We need the link between an embossing punch's body and the adjustable head that the press strikes. Heights are from the body's top face, up positive.

Below, the body is 47.8 mm across, with an M16 × 2 hole threaded 40 mm deep and a mouth opened to 18 mm. Lifter springs bear outside the body, under a collar 57 mm across and 10 mm thick that rests on that face.

Above, the head is 33 mm high, with an M20 × 1.5 thread that starts 1.5 mm above its underside. Its top is set anywhere from 91 to 105 mm, and nothing may stand above it. Keep at least 17 mm of thread engaged.

Each blow is 105 kN, up to 200 a minute, and tries to turn the thread with 25 N m. The link outlives several bodies, so it must unscrew. Threads cannot be ground. Oil mist; 300 a year.

Repeated blows through a thread want toughness before wear resistance, so this is 42CrMo4, turned from bar, hardened to 40 HRC and blackened against rust. The threads are cut slightly under size before hardening; only the seat is ground.

The stem is 80 mm long and ends at 90 mm, 1 mm below the head's lowest top. At 105 mm, a head 33 mm high finds only 15.5 mm of full thread, 1.5 mm short of the 17 mm asked. A stem longer by that much would stand proud at 91 mm, so the head's designer is asked for 2 mm more at the head's underside, 35 mm in all; 17.5 mm then hold, from 71.5 to 89 mm. Only the stem's top 33.5 mm is threaded, to suit that head, so the run-out stops it before the stem can stand proud. A 33 mm head must not go on this stem: it could be turned down until the stem stands 2 mm proud. The thread root, 259 mm², carries 105 kN at 405 MPa.

An 8 mm fillet spreads the blow to 36 mm across at the collar's top, outside the hole's 18 mm mouth.

The M16 stud is 35 mm long, with a 13 mm waist over 15 mm that stays stretched under the blow. A 10 mm hexagon socket in the stem's end takes the key for 150 N m, six times the turning load.

The model, in build123d:

```python
"""Driver. The flange's underside is z = 0; the stud points down."""

from math import radians, tan
from build123d import *

FLANGE_D, FLANGE_T, FLANGE_R = 57, 10, 2
STEM_D = 20
STEM_L = 80  # the top 33.5 is threaded M20 x 1.5, for a head 35 high
STEM_FILLET, STEM_CHAMFER = 8, 1  # the fillet spreads the blow past the stud, onto the flange's seat
STUD_D = 16
STUD_L = 35
STUD_CHAMFER = 1.5
RELIEF_D, RELIEF_W, RELIEF_R = 13, 15, 1  # a long waist, which stays stretched under the blow
SOCKET_AF, SOCKET_DEPTH = 10, 8  # takes the key that tightens the driver
SOCKET_DRILL_D, SOCKET_DRILL_L = 10.2, 10
DRILL_POINT = 140


def drilled(d, depth):
    """A blind hole down from z = 0, with the drill's point."""
    with BuildPart() as hole:
        with BuildSketch(Plane.XZ):
            point = d / 2 / tan(radians(DRILL_POINT / 2))
            Polygon((0, 0), (0, -depth - point), (d / 2, -depth), (d / 2, 0), align=None)
        revolve(axis=Axis.Z)
    return hole.part


top, stud, neck = FLANGE_T + STEM_L, STUD_D / 2, RELIEF_D / 2
pilot = drilled(SOCKET_DRILL_D, SOCKET_DRILL_L)
with BuildPart() as driver:
    with BuildSketch(Plane.XZ) as section:
        Polygon((0, -STUD_L), (stud - STUD_CHAMFER, -STUD_L), (stud, STUD_CHAMFER - STUD_L),
                (stud, neck - stud - RELIEF_W), (neck, -RELIEF_W), (neck, 0),
                (FLANGE_D / 2, 0), (FLANGE_D / 2, FLANGE_T), (STEM_D / 2, FLANGE_T),
                (STEM_D / 2, top - STEM_CHAMFER), (STEM_D / 2 - STEM_CHAMFER, top), (0, top), align=None)
        fillet(section.vertices().group_by(Axis.X)[-1], FLANGE_R)
        fillet(section.vertices().sort_by_distance((STEM_D / 2, FLANGE_T))[0], STEM_FILLET)
        fillet(section.vertices().sort_by_distance((neck, 0))[0], RELIEF_R)
    revolve(axis=Axis.Z)
    with BuildSketch(Plane.XY.offset(top)):
        RegularPolygon(SOCKET_AF / 2, 6, major_radius=False)
    extrude(amount=-SOCKET_DEPTH, mode=Mode.SUBTRACT)
    with Locations((0, 0, top)):
        add(pilot, mode=Mode.SUBTRACT)

result = driver.part
```
